A wheel throws balls by squeezing them against a rubber pad on the far side of the barrel. The pad needs a backing that closes the barrel's window. Lengths run rearward from the wheel's axis, in mm.

- Barrel: a flat from -29.3 to 37.8, about 9 wide, with M3 threads on its centreline at -23.5 and 33.5. The wall is 3.5 thick there.
- Window in the flat: -12.2 to 28.5, 13.4 wide.
- Pad: 13 x 24 x 4, centred at 0, bonded on.
- A spring strip, 8 wide, lies under the backing behind 30 and rises through it into the barrel, between 22 and 30.
- Each ball presses with about 20 N; the gap to the wheel must not change noticeably.
- 4,000 a year.

The window is wider than the flat, so this part rests only on the flat's ends and bridges 40.7 mm. The ball pushes it away from the flat, so the load hangs on the two screws, 57 mm apart. It has to be stiff, because its bending adds to the ball's gap.

Mild steel 3 mm thick and 16 mm wide has I = 16 x 3³ / 12 = 36 mm⁴. The pad's middle is 23.5 mm from one screw and 33.5 mm from the other. Even if the screws act only as hinges, 20 N there bends it by 20 x 23.5² x 33.5² / (3 x 210,000 x 36 x 57) = about 0.01 mm, which is nothing beside the rubber's own give.

It is a flat piece cut by laser, tumbled so that no burr lifts it off its seat, and blackened. Its length of 66.5 mm just fits the flat, with 0.3 mm at each end. The two screws keep it square: with 0.2 mm of play round each, it can turn by 0.4° at most.

Two 3.4 mm holes take M3 screws. A slot 8.6 mm wide, from 22 to 30.1, lets the spring strip through with 0.3 mm at each side.

CAD program (OpenSCAD, mm):

```openscad
// Pad plate.

$fn = 96;

CLEAR_3 = 3.4;
PAD_PLATE = [16, -29, 37.5];
PAD_PLATE_T = 3;
PAD_SCREWS = [-23.5, 33.5];
LEAF_W = 8;
LEAF_ROOT = 30;
eps = 0.01;

module oblong(x0, x1, y0, y1, r) {
    translate([x0 + r, y0 + r])
        offset(r = r)
            square([x1 - x0 - 2 * r, y1 - y0 - 2 * r]);
}

module plate() {
    difference() {
        linear_extrude(PAD_PLATE_T)
            oblong(-PAD_PLATE[0] / 2, PAD_PLATE[0] / 2, PAD_PLATE[1], PAD_PLATE[2], 4);

        translate([0, 0, -eps])
            linear_extrude(PAD_PLATE_T + 2 * eps) {
                oblong(-LEAF_W / 2 - 0.3, LEAF_W / 2 + 0.3, LEAF_ROOT - 8, LEAF_ROOT + 0.1, 0.3);
                for (y = PAD_SCREWS)
                    translate([0, y])
                        circle(d = CLEAR_3);
            }
    }
}

plate();
```
